One motor gear is to serve three small servo motors in a robot arm, so that fitters stock a single spare.

Two of the motors drive through a 1.5:1 reduction at 25 mm centres, the third through 4.1:1 at 51 mm. The ratios are exact, because the controller counts turns. The mating wheels will be 10 mm wide and cut to suit your teeth. Each motor shaft is 9 mm in diameter with a 3 mm key and a 12 mm long seat behind a shoulder; a 14 mm washer and a screw close its end.

Peak torque is about 5 N m, and speed reaches about 5,000 rpm, reversing constantly, in grease. We hob gears but can't finish their flanks once they are hard. At three per arm, that makes 12,000 a year.

Both centre distances give the same pitch diameter: 2 × 25 / 2.5 and 2 × 51 / 5.1 are each 20 mm. One gear can therefore do all three jobs. For an exact 4.1:1 its tooth count must be a multiple of ten. Ten teeth would be undercut, and thirty would need an odd module, so it has 20 teeth of module 1.

Peak load is 5 / 0.010 m = 500 N. On the wheels' 10 mm face that bends the teeth with about 155 MPa, well within case-hardened 16MnCr5. The gear is 12 mm long, filling the shaft's seat and overlapping the wheels by 2 mm.

Between the keyway's corners and the tooth roots about 2.7 mm of steel remains. The 14 mm washer stays inside the 17.5 mm root circle, so it can't touch a mating wheel.

The blank is turned, broached and hobbed. After hardening only the bore is ground; the flanks run as hobbed, with 0.03 mm taken off for backlash.

CAD program (FreeCAD, mm):

```python
"""Wrist pinion. z = 0 lies on the motor's flange and the shaft points toward -z: the gear runs from the shoulder at -18 to the shaft's end at -30."""

import math
import FreeCAD as App
import Part
from FreeCAD import Vector

LEAD_IN = 0.5


def polar(r, angle):
    return r * math.cos(math.radians(angle)), r * math.sin(math.radians(angle))


# Small motor
shaft = (9, 30)
seat = 12
key = 3

# Wrist gears
module = 1
pinion = 20


def tooth_flank(module, teeth, backlash, addendum=1, shares=(0, 0.4, 1)):
    """Radius and half angle of an involute tooth at its root, then from its base to its tip."""
    pitch, pressure = module * teeth / 2, math.radians(20)
    base, root, tip = pitch * math.cos(pressure), pitch - 1.25 * module, pitch + addendum * module

    def half_angle(r):
        roll = math.acos(min(base / r, 1))
        return (math.pi * module / 2 - backlash) / (2 * pitch) + math.tan(pressure) - pressure - math.tan(roll) + roll

    return [(r, half_angle(r)) for r in (root, *(base + share * (tip - base) for share in shares))]


def backlash(module):
    """Comes off each spur gear's teeth. The shop has no machine to hone the flanks, so they keep a thin case and run as hobbed"""
    return 0.03 * module


def spur_sketch(module, teeth, z):
    flank, edges = tooth_flank(module, teeth, backlash(module)), []
    for k in range(teeth):
        up, down, following = (
            [Vector(*polar(r, 360 * n / teeth + way * math.degrees(a)), z) for r, a in flank]
            for n, way in ((k, -1), (k, 1), (k + 1, -1))
        )
        edges += [
            Part.LineSegment(up[0], up[1]).toShape(),
            Part.Arc(up[1], up[2], up[3]).toShape(),
            Part.LineSegment(up[3], down[3]).toShape(),
            Part.Arc(down[3], down[2], down[1]).toShape(),
            Part.LineSegment(down[1], down[0]).toShape(),
            Part.LineSegment(down[0], following[0]).toShape(),
        ]
    return Part.Face(Part.Wire(edges))


def keyway(d, width):
    """DIN 6885: how far the hub's keyway reaches from the axis."""
    return d / 2 + {3: 1.4, 4: 1.8, 5: 2.3, 6: 2.8}[width]


def key_bar(d, width, z0, z1):
    x0 = d / 4 + 0.5
    return Part.makeBox(keyway(d, width) - x0, width, z1 - z0, Vector(x0, -width / 2, z0))


def tip_circle(module, teeth):
    return module * (teeth + 2)


z0, z1 = -shaft[1], seat - shaft[1]
bore = shaft[0] / 2
tip = tip_circle(module, pinion) / 2

# Turned blank with a lead-in on each corner; the outer cones run on past the tips
beyond = 1
profile = [
    (bore + LEAD_IN, z0),
    (tip - LEAD_IN, z0),
    (tip + beyond, z0 + LEAD_IN + beyond),
    (tip + beyond, z1 - LEAD_IN - beyond),
    (tip - LEAD_IN, z1),
    (bore + LEAD_IN, z1),
    (bore, z1 - LEAD_IN),
    (bore, z0 + LEAD_IN),
]
# The half section stands in a tooth gap, which keeps the seam off the teeth
points = [Vector(*polar(r, 180 / pinion), z) for r, z in profile]
half_section = Part.Face(Part.makePolygon(points + points[:1]))
blank = half_section.revolve(Vector(0, 0, 0), Vector(0, 0, 1), 360)

teeth = spur_sketch(module, pinion, z0).extrude(Vector(0, 0, z1 - z0))
result = teeth.common(blank).cut(key_bar(shaft[0], key, z0, z1)).removeSplitter()
Part.show(result)
```
